One finger must be able to trip the lock of a pair of pliers by lifting this lever, which lies in the trough of the moving handle. With its 2.85 mm pivot as datum, y toward the jaws and x toward the fixed handle, the trough's walls are 5.4 mm apart at the pivot and its floor, a half round from wall to wall, lies about 8 mm behind it at its deepest. The locked toggle link rests against the lever near (10.4, −12) and has to be pushed toward +x; at rest the lever is held by the floor at (−6.6, −45), and it should stop after 19.5 degrees of lift. The finger presses about 95 mm from the pivot, with up to 133 N, on a soft cover that must not pull off. Yearly need: 200,000, for use in the damp.

A long tail and a short crown give the finger its advantage: 95 mm against about 15 mm, a ratio of six. All the contacts lie in one plane, so a flat blank is enough. It is C45, 5 mm thick, with 0.2 mm a side in the trough, hardened and nickel plated. The 3 mm pivot hole is smaller than the sheet's thickness, so it is drilled.

The crown is a shallow curve on the front edge, where the link rests and is pushed off. A knuckle on the back edge lies on the trough's floor and shares the link's push with the pivot when locked. The short nose above the pivot meets the floor after 19.5 degrees, where its square edges land on the half round 1.7 mm short of the deepest line, so the lever can't fall across the open handles.

Behind the knuckle the lever is about 6 mm deep. There, 133 N at 44 mm bends it at about 180 MPa. The tail ends in a hook that keys the soft cover.

The model, in CadQuery:

```python
"""Release lever."""

import math

import cadquery as cq

SMALL_RIVET = (2.85, 3, 4.8, 1.4)
LINK_T = 5
LEVER_T = LINK_T
LEVER_NOSE = [(-0.6, 9.2, 2.5), (-6, 7.8, 2.5), (-3.5, 0, 20)]  # it meets the handle's floor when the lever is lifted
LEVER_BACK = [(-0.5, -22, 60), (-2.5, -39, 10), (-7.2, -45.5, 2.5), (-3, -51, 5), (-3.5, -57, 30)]  # its knuckle lies on the floor
LEVER_TAIL = [(-13, -94, 4), (-16.9, -98, 2.2), (-13.4, -101.4, 2.5), (-7.5, -96.8, 4), (1, -69.6, 60), (4, -45, 100)]
LEVER = [*LEVER_NOSE, *LEVER_BACK, *LEVER_TAIL, (12.75, -18.6, 1.5), (10.45, -11.85, 60)]  # the crown before the hump stops the toggle, and trips it


def outline(corners):
    """A closed outline through (x, y, radius) corners, each rounded to its own radius."""
    points = [cq.Vector(x, y) for x, y, _ in corners]
    shape = cq.Workplane("XY")
    for i, (_, _, radius) in enumerate(corners):
        corner = points[i]
        back = (points[i - 1] - corner).normalized()
        ahead = (points[(i + 1) % len(points)] - corner).normalized()
        half = back.getAngle(ahead) / 2
        setback = radius / math.tan(half)
        start = corner + back * setback
        middle = corner + (back + ahead).normalized() * (radius / math.sin(half) - radius)
        end = corner + ahead * setback
        shape = shape.moveTo(start.x, start.y) if i == 0 else shape.lineTo(start.x, start.y)
        shape = shape.threePointArc((middle.x, middle.y), (end.x, end.y))
    return shape.close()


result = (
    outline(LEVER)
    .moveTo(0, 0)
    .circle(SMALL_RIVET[1] / 2)
    .extrude(LEVER_T / 2, both=True)
)
```
